Turning part of a swivel caster: it runs between two rings of balls and holds the wheel. 400,000 a year.

Heights are from the underside of the upper balls, positions from the swivel axis.

- Upper balls: 26 of 4.76 mm, at 20 mm radius.
- A fixed plate lies on the upper balls. The underside of its flange is 4.8 mm up; a rib round the balls dips to 3.1 mm up at 24.4 mm radius. Its middle is dished to 1.4 mm up, flat to 11 mm radius, then rises at 25° to the balls.
- Lower balls: 20 of 4.76 mm, at 15.6 mm radius, centres 2.8 mm down.
- Axle: 6 mm, 40.8 mm down and 20 mm behind the axis. It clamps this part on to a 25 mm long sleeve.
- Wheel: 65 mm diameter, 22 mm wide.
- A fixed cup holds the lower balls: 37 mm across, reaching 7 mm down, its neck 25 mm wide at 1 mm down. It is put in from below, along the axis, after this part.
- Fixed screw heads begin at 32 mm radius.
- Loads: 980 N upward at the axle in a hard set-down; 170 N backward at a floor strip.
- Turns full circle; dry rooms.

The ball rings need a crown over 45 mm wide; the wheel wants legs 25 mm apart. So I draw a round cup from 1.9 mm S235 sheet and neck it in to two flat legs. A skirt all round stiffens the crown and arches over the wheel.

The crown is S-shaped: one groove on top for the upper balls, one beneath for the lower, both of 2.5 mm radius. It is 52 mm across. Its 28 mm hole clears the cup's neck by 1.5 mm.

The legs taper towards the axle. The front edge leans 32°, which brings the load back under the crown, and runs into the skirt with a 16 mm radius, because this root is highly stressed. Around the 6.2 mm axle holes 3.7 mm of steel remains.

The 37 mm cup can't pass between legs 25 mm apart. The fork is therefore drawn with open legs, pierced and zinc plated, and closed on a mandrel once the cup is in.

CAD program (CadQuery, mm):

```python
"""Fork. With its legs closed; they are open until the cup, which is wider than their gap, is riveted in."""

from math import cos, radians, sin, tan
import cadquery as cq

CASTER_H = 80
TRAIL = 20
SHEET_T = 1.9  # plate, fork and cup: 14 gauge
WHEEL_D = 65
HUB_L = 24
RIVET_PLAY, SIDE_PLAY = 0.2, 1
SLEEVE_L = HUB_L + SIDE_PLAY
AXLE_D = 6
AXLE_HOLE = AXLE_D + RIVET_PLAY
BALL_D = 4.76
GROOVE_R = 2.5
UPPER_R = TRAIL  # the upper ring passes right over the axle
RACE_SLOPE, RACE_LIP, CROWN_HOLE = 40, 20, 28  # the crown's S: one groove on top, one beneath
GROOVE_MID = GROOVE_R + SHEET_T / 2
LOWER_R = UPPER_R - 2 * GROOVE_MID * sin(radians(RACE_SLOPE))
AXLE_Z = WHEEL_D / 2
PLATE_Z = CASTER_H - SHEET_T  # underside of the flange, and top of the upper balls
CROWN_Z = PLATE_Z - BALL_D  # floor of the fork's upper groove
NOSE_R, FRONT_SLOPE, BACK_SLOPE = 6.8, 32, 6
BEND_R, SKIRT_H, NECK_ANGLE = 1.9, 5.5, 50
ROOT_R, ARCH_R = 16, 4  # a leg's front and back edge run into the skirt
BEND_MID = BEND_R + SHEET_T / 2
CROWN_R = UPPER_R + (GROOVE_MID + BEND_MID) * sin(radians(RACE_LIP)) + BEND_R + SHEET_T
FORK_W = SLEEVE_L + 2 * SHEET_T
AXLE_DROP = CROWN_Z - AXLE_Z


def leg_edges(height):
    """x of a leg's front and back edge at a height above the axle."""
    front, back = radians(FRONT_SLOPE), radians(BACK_SLOPE)
    return (TRAIL - NOSE_R / cos(front) - height * tan(front),
            TRAIL + NOSE_R / cos(back) - height * tan(back))


def crown_side(depth):
    """Ends of the arcs on one side of the crown's sheet, at a depth below its top."""
    slope, lip = radians(RACE_SLOPE), radians(RACE_LIP)
    flat_r, groove = 2 * LOWER_R - UPPER_R, GROOVE_R + depth
    return [
        (flat_r, -depth),
        (flat_r + groove * sin(slope), GROOVE_R - groove * cos(slope)),
        (UPPER_R - groove * sin(slope), GROOVE_R - groove * cos(slope)),
        (UPPER_R + groove * sin(lip), GROOVE_R - groove * cos(lip)),
        (CROWN_R - depth, GROOVE_R - (GROOVE_MID + BEND_MID) * cos(lip)),
    ]


def crown_form(depth):
    """The fork's drawn cup: flat middle, lower groove, upper groove, lip, and a straight wall down to that depth."""
    top, beneath = crown_side(0), crown_side(SHEET_T)[::-1]
    profile = cq.Workplane("XZ").lineTo(*top[0])
    for point in top[1:]:
        profile = profile.tangentArcPoint(point, relative=False)
    profile = (
        profile.lineTo(CROWN_R, -depth)
        .lineTo(CROWN_R - SHEET_T, -depth)
        .lineTo(*beneath[0])
    )
    for point in beneath[1:]:
        profile = profile.tangentArcPoint(point, relative=False)
    return profile.lineTo(0, -SHEET_T).close().revolve(360, (0, 0, 0), (0, 1, 0))


def neck_form(inset):
    """A cone under the skirt, blended into the legs' planes; inset from the fork's outer face."""
    angle, bend = radians(NECK_ANGLE), BEND_R + SHEET_T - inset
    cone_r = CROWN_R - inset - bend + bend * cos(angle)
    cone_z = -SKIRT_H - bend * sin(angle)
    width = FORK_W - 2 * inset
    block = (
        cq.Workplane("XY")
        .box(4 * TRAIL, width, CASTER_H, centered=(True, True, False))
        .translate((0, 0, -CASTER_H))
    )
    return (
        cq.Workplane("XZ")
        .lineTo(CROWN_R - inset, 0)
        .lineTo(CROWN_R - inset, -SKIRT_H)
        .tangentArcPoint((cone_r, cone_z), relative=False)
        .lineTo(0, cone_z - cone_r / tan(angle))
        .close()
        .revolve(360, (0, 0, 0), (0, 1, 0))
        .union(block)
        # the edges where the cone and skirt meet the legs' planes
        .edges()
        .filter(lambda e: abs(abs(e.Center().y) - width / 2) < 1e-3 and -CASTER_H / 3 < e.Center().z < -1)
        .fillet(BEND_R + inset)
    )


crown, wall = crown_form(SKIRT_H), crown_form(SKIRT_H + ARCH_R)
neck = neck_form(0).cut(neck_form(SHEET_T))

# tapered legs with a round nose
front_angle, back_angle = radians(FRONT_SLOPE), radians(BACK_SLOPE)
front = (TRAIL - NOSE_R * cos(front_angle), -AXLE_DROP - NOSE_R * sin(front_angle))
back = (TRAIL + NOSE_R * cos(back_angle), -AXLE_DROP + NOSE_R * sin(back_angle))
root_front, root_back = leg_edges(AXLE_DROP - SKIRT_H)
flare = ROOT_R * tan(radians(90 - FRONT_SLOPE) / 2)  # from the root's corner to the ends of its arc
legs = (
    cq.Workplane("XZ")
    .moveTo(*front)
    .lineTo(root_front + flare * sin(front_angle), -SKIRT_H - flare * cos(front_angle))
    .tangentArcPoint((root_front - flare, -SKIRT_H), relative=False)
    .lineTo(root_back, -SKIRT_H)
    .lineTo(*back)
    .threePointArc((TRAIL, -AXLE_DROP - NOSE_R), front)
    .close()
    .moveTo(TRAIL, -AXLE_DROP)
    .circle(AXLE_HOLE / 2)
    .extrude(2 * CROWN_R, both=True)
    .intersect(neck)
)

# the skirt arches over the wheel
opening = (
    cq.Workplane("YZ", origin=(0, 0, -SKIRT_H - 2 * ARCH_R))
    .rect(SLEEVE_L, 4 * ARCH_R)
    .extrude(2 * CROWN_R)
    .edges("|X")
    .fillet(ARCH_R)
)
arch = (
    cq.Workplane("YZ", origin=(0, 0, -SKIRT_H - ARCH_R))
    .rect(FORK_W, 3 * ARCH_R)
    .extrude(2 * CROWN_R)
    .cut(opening)
    .intersect(wall)
)

hole = cq.Workplane("XY").circle(CROWN_HOLE / 2).extrude(SKIRT_H, both=True)
fork = arch.union(crown).union(legs).cut(hole)

result = fork
```
